In an air gripper, a piston below moves this piece 18 mm up and down, and it must drive two jaws apart and together by the same distance. Sizes in mm at the top of the stroke, z from the gripper's base, x from the piston's axis.

- Each jaw has a T-slot rising inward at 45°. At z 70 its lips span x 19.6 to 25.9, with a 7.6 wide gap between them; behind them the slot is 13.9 wide and ends at x 32.1.
- A bush, 13 bore, z 40.3 to 51.3, guides the piece, with a 13 × 2 O-ring below it.
- The piston has a 13 mm seat, floor at z 34.5, and an M6 × 12 screw from below that enters by 8.5.
- A cover lies at z 83.
- Force: 2,050 N up, 1,940 N down. If one jaw meets resistance first on the way down, it takes all of it, with 1,590 N sideways on the bush.
- One million strokes, greased. 500 a year.

Equal motion of both jaws calls for one rigid piece with two mirrored 45° wings. Rod and head are milled from one block of 16MnCr5, so no joint carries the side thrust. The piece is case hardened, then ground on the rod and the driving faces.

The head is 60 long, 13.5 wide and 12.5 high. At the top it stays 0.5 under the cover, and at the bottom 0.7 over the bush. A slanted groove on each side of each wing takes the jaw's lips and leaves a neck of 6. With one jaw taking the full pull, the neck sees a mean tension of 2,500 ÷ (6 × 17.7) = 24 MPa. The groove roots have a 0.76 radius, as has the root of the rod.

The rod is 12.96 in diameter, for 0.04 of play in the bush. Its end is tapered to pass the O-ring and tapped M6, 10.5 deep. The wing tips have 0.5 chamfers on their sides to find the slots.

The model, in FreeCAD:

```python
"""Wedge hook. Its origin is in the middle of the head's underside."""

import math
import FreeCAD as App
import Part
from FreeCAD import Vector

LEAD_IN = 0.5
DRILL_POINT = 118
PITCH = {2: 0.4, 3: 0.5, 5: 0.8, 6: 1}
BORE_ROOF = 36.5
ROD_D = 13
ROD_PLAY = 0.04
ROD_SEAT = 2
WEDGE_W, WEDGE_H, WEDGE_L, WEDGE_NECK, NECK_R = 13.5, 12.5, 60, 6, 0.76
CORE_X, WING_IN_X, WING_OUT_X = 19, 26, 32
WEDGE_Z = 70  # underside of the head with the jaws open
ROD_THREAD, ROD_DRILLED = 10.5, 13.5
ROD_L = WEDGE_Z - BORE_ROOF + ROD_SEAT
UP = Vector(0, 0, 1)


def hole(*steps, mouth=0, point=False):
    """A hole that runs down from z = 0 in (diameter, depth) steps, with a chamfered mouth and a drill's point."""
    outline, top = [(0, 0), (steps[0][0] / 2 + mouth, 0)], mouth
    for d, depth in steps:
        outline += [(d / 2, -top), (d / 2, -depth)]
        top = depth
    outline.append((0, -top - point * steps[-1][0] / 2 / math.tan(math.radians(DRILL_POINT / 2))))
    points = [Vector(x, 0, z) for x, z in dict.fromkeys(outline)]
    section = Part.Face(Part.makePolygon(points + points[:1]))
    return section.revolve(Vector(0, 0, 0), Vector(0, 0, 1), 360)


def tapped(d, thread, drilled):
    """A blind tapped hole: the thread at its major diameter, and the core hole under it."""
    return hole((d, thread), (d - PITCH[d], drilled), mouth=d / 20, point=True)


def drill(shape, tool, way, places):
    """Cuts a hole of that form at each place, along way."""
    turn = App.Rotation(Vector(0, 0, -1), way)
    for place in places:
        shape = shape.cut(tool.transformed(App.Placement(place, turn).toMatrix()))
    return shape


side = [(WEDGE_L / 2, 0), (WEDGE_L / 2, WING_OUT_X - WEDGE_L / 2), (WING_OUT_X - WEDGE_H, WEDGE_H)]
points = [Vector(x, -WEDGE_W / 2, z) for x, z in side + [(-x, z) for x, z in reversed(side)]]
wedge = Part.Face(Part.makePolygon(points + points[:1])).extrude(Vector(0, WEDGE_W, 0))

# Grooves for the jaws' lips, rounded at the root
groove_w, groove_d, groove_l = (WING_IN_X - CORE_X) / math.sqrt(2), WEDGE_W - WEDGE_NECK, 4 * WEDGE_H
groove = Part.makeBox(groove_w, groove_d, groove_l, Vector(-groove_w / 2, -groove_d / 2, -groove_l / 2))
groove = groove.makeFillet(NECK_R, [e for e in groove.Edges if e.Length > groove_l - 0.01])
for side in (1, -1):
    for y in (-WEDGE_W / 2, WEDGE_W / 2):
        place = App.Placement(Vector(side * (CORE_X + WING_IN_X) / 2, y, 0), App.Rotation(Vector(0, 1, 0), -45 * side))
        wedge = wedge.cut(groove.transformed(place.toMatrix()))
wedge = wedge.removeSplitter()

# Lead-in on the sides of the wings' tips
tips = [
    e for e in wedge.Edges
    if abs(e.CenterOfMass.x) > WING_IN_X and abs(abs(e.CenterOfMass.y) - WEDGE_W / 2) < 0.001
]
wedge = wedge.makeChamfer(LEAD_IN, tips)

# Rod, rounded at the root, with a lead-in for its seal
r = (ROD_D - ROD_PLAY) / 2
outline = Part.makePolygon([
    Vector(r + NECK_R, 0, 0),
    Vector(0, 0, 0),
    Vector(0, 0, -ROD_L),
    Vector(r - LEAD_IN, 0, -ROD_L),
    Vector(r, 0, LEAD_IN / math.tan(math.radians(30)) - ROD_L),
    Vector(r, 0, -NECK_R),
])
bulge = NECK_R * (1 - math.sqrt(0.5))
root = Part.Arc(Vector(r, 0, -NECK_R), Vector(r + bulge, 0, -bulge), Vector(r + NECK_R, 0, 0))
rod = Part.Face(Part.Wire(outline.Edges + [root.toShape()])).revolve(Vector(0, 0, 0), Vector(0, 0, 1), 360)
rod = rod.common(Part.makeBox(WEDGE_L, WEDGE_W, 2 * ROD_L, Vector(-WEDGE_L / 2, -WEDGE_W / 2, -1.5 * ROD_L)))
wedge = wedge.fuse(rod).removeSplitter()
wedge = drill(wedge, tapped(6, ROD_THREAD, ROD_DRILLED), UP, [Vector(0, 0, -ROD_L)])

result = wedge
Part.show(result)
```
